- Holds a 35 mm round spar tube to a flat plate or a landing leg on a multirotor; six per aircraft, 120 a year.
- Datum: the tube's axis. The plate's face lies 22 mm from it.
- The plates are 3, 4 or 5 mm thick, with four holes for M3 screws, 28 apart along the tube and 32 across.
- The tube has a 4.1 mm hole level with its axis, on one side, by which the clamp must be located against turning and sliding. The tube's wall is 1.5 mm.
- The tube is pushed in endways, and must come out again for repair.
- Worst load: a leg's foot, 240 mm along the tube from the clamp's middle, is pushed up with 340 N in a hard landing.
- Outdoors, with vibration from the rotors.

The foot's push tries to peel the leg off the clamp. About the clamp's outboard edge, 20 mm from its middle, it makes 340 x 0.22 = 75 N m. The two far screws resist at 34 mm, so each pulls 1.1 kN, or 220 MPa in an M3. That sets the length of 40 mm and the tapped holes 10 mm deep, which stop below the bore.

The body is a 41 mm ring on a solid seat, milled from 6061-T6. A 2 mm slit through one ear and two M3 pinch screws close the 35.1 mm bore, so the tube slides in freely and is then gripped. Inside corners are blended to 6.5 mm for a 12 mm cutter. Opposite the ear, an M4 thread with a flat spot face takes a short key screw. Its tip enters the tube's hole, so position doesn't rest on friction alone. The bore has 0.5 mm lead-ins. Tumbling takes off the burrs before anodising.

CAD program (build123d, mm):

```python
"""Tube clamp."""

import math
from build123d import *

M3_CLEAR = 3.4
CLAMP_BORE, CLAMP_D, CLAMP_BLEND, LEAD_IN = 35.1, 41, 6.5, 0.5
EAR_W, EAR_REACH, PINCH_AT, SLIT = 12, 31.5, 27, 2
CLAMP_L, CLAMP_SEAT, CLAMP_PINCH_X = 40, 22, 12
CLAMP_HOLES, CLAMP_TAP_DEPTH = (28, 32), 10
KEY_SEAT = 20
KEY_SPOT = 8
ADD = Mode.ADD
CUT = Mode.SUBTRACT
ON_BASE = (Align.CENTER, Align.CENTER, Align.MIN)


def rod(d, start, end, mode=ADD, end_d=None):
    """A cylinder, or a cone that ends at end_d."""
    way = Vector(end) - Vector(start)
    with Locations(Plane(start, z_dir=way)):
        if end_d is None:
            Cylinder(d / 2, way.length, align=ON_BASE, mode=mode)
        else:
            Cone(d / 2, end_d / 2, way.length, align=ON_BASE, mode=mode)


def outline(corners):
    """A polygon; a corner's third number is its radius."""
    turn = sum(a[0] * b[1] - b[0] * a[1] for a, b in zip(corners, [*corners[1:], corners[0]]))
    with BuildSketch() as sketch:
        Polygon(*[c[:2] for c in corners[::1 if turn > 0 else -1]], align=None)
        for x, y, *radius in corners:
            if radius:
                fillet(sketch.vertices().sort_by_distance((x, y, 0))[0], radius[0])
    return sketch.sketch


def prism(sketch, start, end, plane=Plane.XY, mode=ADD):
    extrude(plane.offset(start) * sketch, amount=end - start, dir=plane.z_dir, mode=mode)


def turned(corners, plane=Plane.XY, mode=ADD):
    """Corners (radius, height) revolved about the plane's normal."""
    revolve(plane * (Plane.XZ * outline(corners)), Axis(plane.origin, plane.z_dir), mode=mode)


def polar(radius, angle):
    return radius * math.cos(math.radians(angle)), radius * math.sin(math.radians(angle))


CLAMP_SCREWS = [(sx * CLAMP_HOLES[0] / 2, sy * CLAMP_HOLES[1] / 2) for sx in (-1, 1) for sy in (-1, 1)]


def clamp_section(seat_ys, seat_zs, ear_angle):
    """Ring, seat and ear, blended for a 12 mm cutter."""
    with BuildSketch() as sketch:
        Circle(CLAMP_D / 2)
        with Locations((seat_ys[0], seat_zs[0])):
            Rectangle(seat_ys[1] - seat_ys[0], seat_zs[1] - seat_zs[0], align=Align.MIN)
        Rectangle(EAR_REACH, EAR_W, rotation=ear_angle, align=(Align.MIN, Align.CENTER))
        face = sketch.face()
        hollow = [v for v in sketch.vertices() if sum(face.is_inside(Vector(v) + Vector(polar(0.2, 7 + 15 * k))) for k in range(24)) > 13]
        fillet(hollow, CLAMP_BLEND)
    return sketch.sketch


def ear_plane(ear_angle):
    """x along the tube, y out along the ear, z along the pinch screws toward their heads."""
    return Plane(Rot(ear_angle, 0, 0))


def bore_and_slit(length, ear_angle, pinch_xs):
    r, half, ear = CLAMP_BORE / 2, length / 2, ear_plane(ear_angle)
    turned([(0, -half), (r + LEAD_IN, -half), (r, LEAD_IN - half), (r, half - LEAD_IN), (r + LEAD_IN, half), (0, half)], Plane.YZ, CUT)
    prism(outline([(-half, 0), (half, 0), (half, EAR_REACH), (-half, EAR_REACH)]), -SLIT / 2, SLIT / 2, ear, CUT)
    for x in pinch_xs:
        rod(M3_CLEAR, ear.from_local_coords((x, PINCH_AT, 0)), ear.from_local_coords((x, PINCH_AT, EAR_W / 2 + 1)), CUT)
        rod(3, ear.from_local_coords((x, PINCH_AT, 0)), ear.from_local_coords((x, PINCH_AT, -EAR_W / 2 - 1)), CUT)


def key_seat(side):
    rod(KEY_SPOT, (0, side * KEY_SEAT, 0), (0, side * CLAMP_D, 0), CUT)
    rod(4, (0, 0, 0), (0, side * KEY_SEAT, 0), CUT)


CLAMP_FORM = ((-CLAMP_D / 2, CLAMP_D / 2), (-CLAMP_SEAT, 0), 0)

with BuildPart() as part:
    prism(clamp_section(*CLAMP_FORM), -CLAMP_L / 2, CLAMP_L / 2, Plane.YZ)
    bore_and_slit(CLAMP_L, CLAMP_FORM[2], (-CLAMP_PINCH_X, CLAMP_PINCH_X))
    key_seat(-1)
    for x, y in CLAMP_SCREWS:
        rod(3, (x, y, -CLAMP_SEAT), (x, y, CLAMP_TAP_DEPTH - CLAMP_SEAT), CUT)

result = part.part
```
